Along the left and right edges of a breaker's tank lid, something must spread the pull of four nuts so that the seal is pressed evenly between them. Two per breaker, 6,000 a year.

- Lies on the lid, a 4 mm stainless sheet 486 mm long, and comes off with it.
- Four M8 studs come up through lid and part on one line, 74 and 222 mm to either side of the middle. They are welded to the tank, so their places scatter. Their washers are 16 mm across.
- The lid's edge is 13 mm outside the stud line. Two bars on the lid's other edges end 12 mm inside it.
- A hook, 40 x 4 mm at its foot, stands on top, 9 mm inside the line.
- The sealing cord runs 13 mm inside the line.
- At 0.7 bar the gas lifts the whole lid with 13 kN, shared by eight studs.
- Visible, in the weather, touched by hand; too long for the deburring drum.

The studs are 148 mm apart, and a 4 mm lid would bow up between them and ease the cord. A 6 mm strip on top prevents that. Even if the two only lay on each other, the edge would be (4³ + 6³) / 4³ = 4.4 times as stiff as the lid alone.

It is laser-cut from stainless 304, stays flat and is spot-welded to the lid. The strip runs the lid's full 486 mm, so the corners are held too. Its 24 mm width reaches the two bars on the inside, stops 1 mm short of the lid's edge, and gives each 16 mm washer a full seat.

The four holes are 10 mm for M8. That leaves 1 mm all round each stud, since eight welded studs must enter at once.

The hook needs no slot, as it is welded to the plain top face. The corners are rounded to 6 mm and the cut edges brushed to 0.25 mm for the hands that lift the lid.

CAD program (CadQuery, mm):

```python
"""Lid strip."""

import cadquery as cq

EDGE_BREAK = 0.25  # brushed onto the cut edges of sheet that is too large to tumble
TANK_HALF = 239
RIM_T = 4
RIM_HALF = TANK_HALF + RIM_T
LID_CORNER = 6
LID_HOLE = 10
LID_STUD_Y = (-222, -74, 74, 222)
STRIP_WIDE = 24
STRIP_T = 6

result = (
    cq.Workplane("XY")
    .box(STRIP_WIDE, 2 * RIM_HALF, STRIP_T, centered=(True, True, False))
    .edges("|Z")
    .fillet(LID_CORNER)
    .faces("|Z")
    .edges()
    .chamfer(EDGE_BREAK)
    .faces(">Z")
    .workplane(origin=(0, 0, STRIP_T))
    .pushPoints([(0, y) for y in LID_STUD_Y])
    .hole(LID_HOLE)
)
```
